Cooling air enters a mower's electrical box through its left end. The wall there fits between the front and rear walls, 162 mm apart, and stands on the floor, which folds up into the rear wall with a 1.5 mm inside radius. Above it the lid's seal slopes down to the rear at 15 degrees, from 240 mm high at the front. A 120 mm fan with a filter mat sits behind the wall, its centre 81.5 mm from the front wall and 100.5 mm up, with screws on a 105 mm square. Two cables pass through a 22 mm grommet at 24.5 and 191.5 mm. Fingers must stay out of the fan. It is needed 400 times a year.

I cut the air grille straight into the wall, which saves a separate guard on this side. The wall is 1.5 mm DC01, laser cut flat, and the slots add only cutting time.

Sixteen curved slots lie on four circles, from 20 to 53 mm radius. Each is 7 mm wide, too narrow for a finger, and the webs between them are 4 mm. Together they open about 58 cm², some 55% of the fan's 116 mm duct. The filter mat behind them has to stop dust and spray.

The outline follows the box: 240 mm high at the front, 197 mm at the rear, with a 1.5 mm radius at the lower rear corner to sit in the fold. Four 4.5 mm holes take the fan's M4 screws, and one of 22 mm takes the grommet. The wall is welded in and powder coated with the box.

The model, in FreeCAD:

```python
"""Left end wall, drawn where it stands on the mower: x runs to the rear, z up from the ground.
The front wall's inner face is at x = 379.5 and the floor's top at z = 356.5; y = 0 is the middle of the sheet."""

import math
import FreeCAD as App
import Part
from FreeCAD import Vector


def polar(r, degrees, centre=(0, 0)):
    return centre[0] + r * math.cos(math.radians(degrees)), centre[1] + r * math.sin(math.radians(degrees))


FRAME_Z = 355
SHEET_T = 1.5
BOX_X = (378, 543)
LID_SLOPE = 15
LID_Z = 603
RIM_GAP = 5.5
FAN_X = 461
FAN_Z = 457
FAN = 120
FAN_SCREWS = [(x, z) for x in (-52.5, 52.5) for z in (-52.5, 52.5)]
GROMMET_AT = (404, 548)
GROMMET_D = 22


def at(x, z):
    """A point on the sheet's face at y = -SHEET_T / 2."""
    return Vector(x, -SHEET_T / 2, z)


def plate(edges):
    """The sheet's thickness of the profile within the edges."""
    wire = Part.Wire([e.toShape() for e in edges])
    return Part.Face(wire).extrude(Vector(0, SHEET_T, 0))


def rounds(d, points):
    """Cylinders through the sheet."""
    return [Part.makeCylinder(d / 2, SHEET_T, at(x, z), Vector(0, 1, 0)) for x, z in points]


def arc_slot(r, start, end, width, centre):
    """A slot with round ends along an arc, through the sheet."""
    h = width / 2
    middle = (start + end) / 2
    a, b = polar(r, start, centre), polar(r, end, centre)
    outer = [at(*polar(r + h, t, centre)) for t in (start, middle, end)]
    inner = [at(*polar(r - h, t, centre)) for t in (end, middle, start)]
    return plate([
        Part.Arc(*outer),
        Part.Arc(outer[2], at(*polar(h, end + 90, b)), inner[0]),
        Part.Arc(*inner),
        Part.Arc(inner[2], at(*polar(h, start - 90, a)), outer[0]),
    ])


def rim_z(x):
    """The height of the box's rim, which lies RIM_GAP under the lid's top."""
    return LID_Z - RIM_GAP / math.cos(math.radians(LID_SLOPE)) - (x - BOX_X[0]) * math.tan(math.radians(LID_SLOPE))


grille = True

x0, x1, z = BOX_X[0] + SHEET_T, BOX_X[1] - SHEET_T, FRAME_Z + SHEET_T
corner = polar(SHEET_T, -45, (x1 - SHEET_T, z + SHEET_T))
wall = plate([
    Part.LineSegment(at(x0, z), at(x1 - SHEET_T, z)),
    Part.Arc(at(x1 - SHEET_T, z), at(*corner), at(x1, z + SHEET_T)),
    Part.LineSegment(at(x1, z + SHEET_T), at(x1, rim_z(x1))),
    Part.LineSegment(at(x1, rim_z(x1)), at(x0, rim_z(x0))),
    Part.LineSegment(at(x0, rim_z(x0)), at(x0, z)),
])

holes = rounds(GROMMET_D, [GROMMET_AT])
holes += rounds(4.5, [(FAN_X + x, FAN_Z + z) for x, z in FAN_SCREWS])
if grille:
    for r in (20, 31, 42, 53):
        gap = math.degrees(5.5 / r)
        for k in range(4):
            holes.append(arc_slot(r, 90 * k + gap, 90 * k + 90 - gap, 7, (FAN_X, FAN_Z)))
else:
    holes += rounds(FAN - 6, [(FAN_X, FAN_Z)])

result = wall.cut(holes)
Part.show(result)
```
